- Holds two exhaust silencers and their tube unions behind the air valves on a robot's elbow.
- Datum: the top of the valve plate, midway between two M4 threads that are 24 mm apart across the arm.
- The valve block's rear face is 8 mm ahead of the threads; the plate's rear edge is 7 mm behind them.
- Unions: seated 50 mm behind and 25 mm below the datum, 22 mm apart, their axes leaning 38° back from upright.
- Each union has an M12 × 1 shank 10 mm long and a 15 mm hexagon. Its silencer screws on from below, with a thread hole 7 mm deep.
- Load: about 50 g of fittings plus the tubes' pull, on a fast-moving arm.
- Moist, oily exhaust air.
- 400 a year.

Exhaust air carries oil and water, so I take stainless steel 304, which needs no paint. One laser-cut strip with a single bend does the job.

The silencers set the thickness. The union's 10 mm shank goes through the sheet into a 7 mm hole, so a sheet under 3 mm would let it bottom before it clamps. At 4 mm, 6 mm of thread engages and 1 mm is spare.

The flat end takes two M4 screws and stops 1 mm short of the valve block. The strip bends down by 38° at an inside radius of 4 mm, starting 3 mm beyond the plate's edge. The sloping leg is 56 mm long, with its two Ø12.2 holes 44 mm along it.

A width of 44 mm leaves 4.9 mm outside each hole, and the hexagons stay at least 4.7 mm apart.

CAD program (CadQuery, mm):

```python
"""Hose bracket. x runs forward, and z up from the top of the valve plate; the brief's datum is at x = -60."""

import math
import cadquery as cq


def polar(r, angle, about=(0, 0)):
    return about[0] + r * math.cos(math.radians(angle)), about[1] + r * math.sin(math.radians(angle))


def grid(us, vs):
    return [(u, v) for u in us for v in vs]


CLEAR = {3: 3.4, 4: 4.5, 5: 5.5, 6: 6.6, 8: 9}
BRACKET_SCREWS = grid((-60,), (-12, 12))
BRACKET_X, BRACKET_Y, BRACKET_BEND, BRACKET_T, BRACKET_R, BRACKET_LEG, BRACKET_UNIONS, UNION_HOLE = (-53, -70), 22, 38, 4, 4, 56, grid((44,), (-11, 11)), 12.2

centre = (BRACKET_X[1], -BRACKET_R)
outer_r = BRACKET_R + BRACKET_T
inner = polar(BRACKET_R, 90 + BRACKET_BEND, centre)
outer = polar(outer_r, 90 + BRACKET_BEND, centre)
along = polar(1, 180 + BRACKET_BEND)
normal = polar(1, 90 + BRACKET_BEND)

BRACKET_SLOPE = cq.Plane(
    origin=(inner[0], 0, inner[1]),
    xDir=(along[0], 0, along[1]),
    normal=(normal[0], 0, normal[1]),
)

bracket = (
    cq.Workplane("XZ")
    .moveTo(BRACKET_X[0], 0)
    .lineTo(BRACKET_X[1], 0)
    .threePointArc(polar(BRACKET_R, 90 + BRACKET_BEND / 2, centre), inner)
    .lineTo(*polar(BRACKET_LEG, 180 + BRACKET_BEND, inner))
    .lineTo(*polar(BRACKET_LEG, 180 + BRACKET_BEND, outer))
    .lineTo(*outer)
    .threePointArc(polar(outer_r, 90 + BRACKET_BEND / 2, centre), (BRACKET_X[1], BRACKET_T))
    .lineTo(BRACKET_X[0], BRACKET_T)
    .close()
    .extrude(BRACKET_Y, both=True)
    .faces("<X")
    .edges("#Y")
    .fillet(5)
)

screws = cq.Workplane("XY").pushPoints(BRACKET_SCREWS).circle(CLEAR[4] / 2).extrude(BRACKET_T)
unions = cq.Workplane(BRACKET_SLOPE).pushPoints(BRACKET_UNIONS).circle(UNION_HOLE / 2).extrude(BRACKET_T)

result = bracket.cut(screws).cut(unions)
```
